Please design the piece that narrows a diffusion pump's body up to its inlet neck. It is part of the vacuum wall, with 1 bar outside.

Take the lower seam as datum. There it joins the bulge, 127 mm outside and 124 inside. At 34.5 mm above the datum it joins the inlet collar's neck, 80 mm outside and 77 inside. The collar's 95 mm rim has its back face at 44.5 mm, and four claw clamps grip behind it, so they need free space underneath.

Inside, a 69 mm baffle disc lies on the axis with its top 1 mm below the datum. Gas from the 70 mm inlet must turn outward over its edge without being throttled below the inlet's own 3,850 mm².

The welded body later goes through a vacuum brazing furnace. Quantity: 400 a year.

Gas passage inside and clamp room outside pull this shape in opposite directions. A straight neck drops from the collar, then the wall slopes outward at 27° below the horizontal to the bulge.

From the disc's edge to the wall above is about 17.6 mm. The gas therefore has π × (34.5 + 43.9) × 17.6 = 4,300 mm², a little more than the inlet. Outside, about 31 mm stays free under the edge of the collar's rim for the claws.

It is spun from 1.5 mm 304L sheet, which needs only a simple former. The outside radii are 10 mm at the neck and 8 mm at the knee. The tightest inside radius is then 6.5 mm, well over the two thicknesses that spinning wants. Low carbon suits the welds and the slow cooling in the furnace.

Both ends match their neighbours' diameters and are butt welded. As a long 127 mm cylinder the wall would collapse at about 0.7 MPa, against 0.1 MPa applied.

CAD program (build123d, mm):

```python
"""Shoulder. Z is the pump's axis, upward; the lower seam, the brief's datum, lies at z = 283.5."""

from build123d import *

WALL = 1.5
NECK_R, NECK_Z, NECK_BLEND = 40, 318, 10
SHOULDER_TOP, SHOULDER_KNEE, KNEE_BLEND = 301, 289, 8
BULGE_R, SEAM_Z = 63.5, 283.5


def meridian(*corners):
    """A line through corners (r, z), rounded where they are (r, z, radius)."""
    line = Wire.make_polygon([c[:2] for c in corners], close=False)
    for r, z, radius in (c for c in corners if len(c) == 3):
        line = line.fillet_2d(radius, [line.vertices().sort_by_distance((r, z))[0]])
    return line


SHOULDER = [(NECK_R, NECK_Z), (NECK_R, SHOULDER_TOP, NECK_BLEND), (BULGE_R, SHOULDER_KNEE, KNEE_BLEND), (BULGE_R, SEAM_Z)]
outside = SHOULDER
thickness = WALL

with BuildPart() as part:
    with BuildSketch(Plane.XZ):
        with BuildLine():
            add(meridian(*outside))
            offset(amount=thickness, side=Side.LEFT if outside[-1][1] > outside[0][1] else Side.RIGHT)
        make_face()
    revolve(axis=Axis.Z)

result = part.part
```
